- Closes the underside and sides of a pluggable module's housing and grounds it to the host's cage.
- x runs rearward from the stop face, z up from the underside, y from the middle; mm.
- Housing: 13.15 wide, 47.5 long, top at z 8.35, corner radius 0.6, open below; fitted from the rear against a nose at x 0.
- Shell outside: 13.55x8.55. Cage inside: 14x8.95. Contacts must stand 0.7 proud on top, 0.4 at the sides.
- Housing has hollows for contact tips: top x 1.6 to 3.2, y ±2.55; sides x 3.9 to 5.1, z 3.65.
- Top grooves 0.8x0.8 at y ±5.25 from x 13.1; side pockets x 32.2 to 34.15, z 5.05, 0.65 deep.
- A latch part 6.3 wide fills the underside to x 5.3.
- Host connector: floor ends at x 37.1; sides open below z 1.0 from x 35.6, and below z 3.9 from x 45.3.
- Label field on top, 9.5 wide.
- 200,000 a year.

Shell and housing differ by 0.2 mm a side, so the wall can only be sheet: 301 spring steel, 0.15 mm, with 0.05 mm of play. A progressive die suits the volume and forms the contacts from the same strip. Main bends have 0.6 mm inner radius, four times the thickness.

Each top contact is 1.8 mm wide and about 4.6 mm long to its crest, which gives 190,000 x 1.8 x 0.15³ / (4 x 4.6³) = 3 N/mm. The cage squeezes it 0.3 mm, for 0.9 N. All four contacts are rooted at the rear, so they slope into the cage on insertion, and their tips turn inwards so as not to catch on the way out.

Behind the front flaps the top is left open for the label. Two rails turn their lips into the housing's grooves, which keeps the sides from spreading. A 6.6 mm notch clears the latch part. Two tabs are pushed into the pockets after fitting; their ends face the rear walls, so the cover cannot slide back off.

CAD program (CadQuery, mm):

```python
"""Cover."""

from math import cos, radians, sin
import cadquery as cq

WIDTH, HEIGHT, LENGTH = 13.55, 8.55, 47.5
CARD_W = 9.2
CHANNEL_W = 6.3
OPEN_X, FLOOR_END = 35.6, LENGTH - 10.4  # the sides are cut away from the first; the floor runs on to the second
SHEET = 0.15
BEND_R = 4 * SHEET  # the least that hard strip bears
SEAM, SEAM_LEAD, FLAP_TIP, FLAP_END, RAIL_X, RAIL_Y, LIP_H = 0.3, 0.4, 7.8, 12.0, 13.2, 5.1, 0.95
RELIEF_Y = RAIL_Y + BEND_R + SHEET + 0.1
SKIRT_END, SKIRT_Z, CHEEK_Z, CORNER_R, NOOK_R = 45.3, 1.0, 3.9, 0.9, 0.3
NOTCH_L, NOTCH_W = 5.5, CHANNEL_W + 0.3  # for the latch part
SLOT = 0.4  # round each top finger and tab
FINGER_X, FINGER_Y, FINGER_W, FINGER_WINDOW = 7.9, 2.55, 1.8, 6.3
FINGER_BENDS = [(14, 2.0, 1.65), (-9, 3.0, 1.75), (-27, 2.0, 0.6)]
LANCE_X, LANCE_Z, LANCE_W, LANCE_SLIT = 9.4, 3.65, 2.0, 0.02
LANCE_BENDS = [(6, 3.0, 3.55), (-22, 2.0, 0.6)]
TAB_X = 32.2
TAB_Z = 5.05
TAB_W = 1.3
TAB_WINDOW = 2.3
TAB_BENDS = [(-20, BEND_R, 1.7)]
COVER_END = LENGTH - 0.1
NOSE_TOP = 8.8
HOOD_Z = 6.0
SIDES = (1, -1)


def pad(x0, x1, y, width, z0, z1, r=0):
    """A rectangle from x0 to x1 about y, extruded from z0 to z1, with corners of radius r."""
    feature = cq.Workplane("XY").box(x1 - x0, width, z1 - z0, centered=(False, True, False))
    if r:
        feature = feature.edges("|Z").fillet(r)
    return feature.translate((x0, y, z0))


def mirrored(half):
    """A whole outline from its half on +y."""
    return half + [(x, -y) for x, y in reversed(half) if y]


def leaf(plane, bends, width, thickness=SHEET):
    """A bent strip that starts at the plane's origin along its x; positive angles turn to its y."""
    x, y, way = 0, 0, 0
    stations = [(x, y, way)]  # then the middle and end of each bend, and the end of its straight
    for angle, radius, straight in bends:
        turn = radians(angle) / 2
        chord = 2 * (radius + thickness / 2) * sin(abs(turn) / 2)
        for _ in range(2):
            x, y = x + chord * cos(way + turn / 2), y + chord * sin(way + turn / 2)
            way += turn
            stations.append((x, y, way))
        x, y = x + straight * cos(way), y + straight * sin(way)
        stations.append((x, y, way))
    left = [(x - thickness / 2 * sin(a), y + thickness / 2 * cos(a)) for x, y, a in stations]
    right = [(x + thickness / 2 * sin(a), y - thickness / 2 * cos(a)) for x, y, a in stations]

    section = cq.Workplane(plane).workplane(offset=-width / 2).moveTo(*left[0])
    for i in range(1, len(left), 3):
        section = section.threePointArc(left[i], left[i + 1]).lineTo(*left[i + 2])
    section = section.lineTo(*right[-1])
    for i in range(len(right) - 1, 0, -3):
        section = section.lineTo(*right[i - 1]).threePointArc(right[i - 2], right[i - 3])
    return section.close().extrude(width)


def unrolled(bends):
    """The flat length of a leaf."""
    return sum(radians(abs(angle)) * (radius + SHEET / 2) + straight for angle, radius, straight in bends)


set_tabs = True

outer_r, wall_y, top_z = BEND_R + SHEET, WIDTH / 2 - SHEET / 2, HEIGHT - SHEET / 2
bore = (
    cq.Workplane("XY")
    .box(COVER_END, WIDTH - 2 * SHEET, HEIGHT - 2 * SHEET, centered=(False, True, False))
    .edges("|X").fillet(BEND_R)
    .translate((0, 0, SHEET))
)
cover = (
    cq.Workplane("XY")
    .box(COVER_END, WIDTH, HEIGHT, centered=(False, True, False))
    .edges("|X").fillet(outer_r)
    .cut(bore)
)

# Top: two flaps that meet, then two rails with lips
top_opening = (
    cq.Workplane("XY", origin=(0, 0, HOOD_Z))
    .polyline(mirrored([
        (0, SEAM / 2 + SEAM_LEAD), (SEAM_LEAD, SEAM / 2), (FLAP_TIP, SEAM / 2), (FLAP_END, RELIEF_Y), (RAIL_X, RELIEF_Y),
        (RAIL_X, RAIL_Y + outer_r), (LENGTH, RAIL_Y + outer_r)]))
    .close()
    .extrude(HEIGHT)
)
cover = cover.cut(top_opening)
for side in SIDES:
    root = cq.Plane(((RAIL_X + COVER_END) / 2, side * (RAIL_Y + outer_r), top_z), (0, -side, 0), (-side, 0, 0))
    cover = cover.union(leaf(root, [(-90, BEND_R, LIP_H - outer_r)], COVER_END - RAIL_X))

# Notch for the latch part, opening for the host's connector
cover = cover.cut(pad(-1, NOTCH_L, 0, NOTCH_W, -1, 1, NOOK_R))
rear = (
    cq.Workplane("XZ", origin=(0, WIDTH, 0))
    .polyline([(OPEN_X, -1), (LENGTH + 1, -1), (LENGTH + 1, CHEEK_Z + 2), (COVER_END, CHEEK_Z + 2), (COVER_END, CHEEK_Z),
               (SKIRT_END, CHEEK_Z), (SKIRT_END, SKIRT_Z), (OPEN_X, SKIRT_Z)])
    .close()
    .extrude(2 * WIDTH)
)
for x, z, r in (
    (COVER_END, CHEEK_Z, CORNER_R), (SKIRT_END, SKIRT_Z, CORNER_R), (SKIRT_END, CHEEK_Z, NOOK_R), (OPEN_X, SKIRT_Z, NOOK_R)
):
    rear = rear.edges(cq.selectors.NearestToPointSelector((x, 0, z))).fillet(r)
cover = cover.cut(rear)
cover = cover.union(pad(OPEN_X - 1, FLOOR_END, 0, CARD_W, 0, SHEET, NOOK_R))

for side in SIDES:
    # Grounding finger on top
    cover = cover.cut(
        pad(FINGER_X - FINGER_WINDOW, FINGER_X, side * FINGER_Y, FINGER_W + 2 * SLOT, HOOD_Z, NOSE_TOP, NOOK_R))
    cover = cover.union(
        leaf(cq.Plane((FINGER_X, side * FINGER_Y, top_z), (-1, 0, 0), (0, 1, 0)), FINGER_BENDS, FINGER_W))
    # Grounding finger lanced from the side
    cover = cover.cut(
        pad(LANCE_X - unrolled(LANCE_BENDS), LANCE_X, side * wall_y, 1, LANCE_Z - LANCE_W / 2, LANCE_Z + LANCE_W / 2))
    cover = cover.union(
        leaf(cq.Plane((LANCE_X, side * wall_y, LANCE_Z), (-1, 0, 0), (0, 0, -side)), LANCE_BENDS, LANCE_W - 2 * LANCE_SLIT))
    # Lock tab, pushed into the body's pocket after fitting
    window = (
        cq.Workplane("XY")
        .box(TAB_WINDOW, 2 * SHEET, TAB_W + 2 * SLOT)
        .edges("|Y").fillet(NOOK_R)
        .translate((TAB_X + TAB_WINDOW / 2, side * wall_y, TAB_Z))
    )
    cover = cover.cut(window)
    if set_tabs:
        tab = leaf(cq.Plane((TAB_X, side * wall_y, TAB_Z), (1, 0, 0), (0, 0, side)), TAB_BENDS, TAB_W)
    else:
        tab = pad(TAB_X, TAB_X + unrolled(TAB_BENDS), side * wall_y, SHEET, TAB_Z - TAB_W / 2, TAB_Z + TAB_W / 2)
    cover = cover.union(tab)

result = cover
```
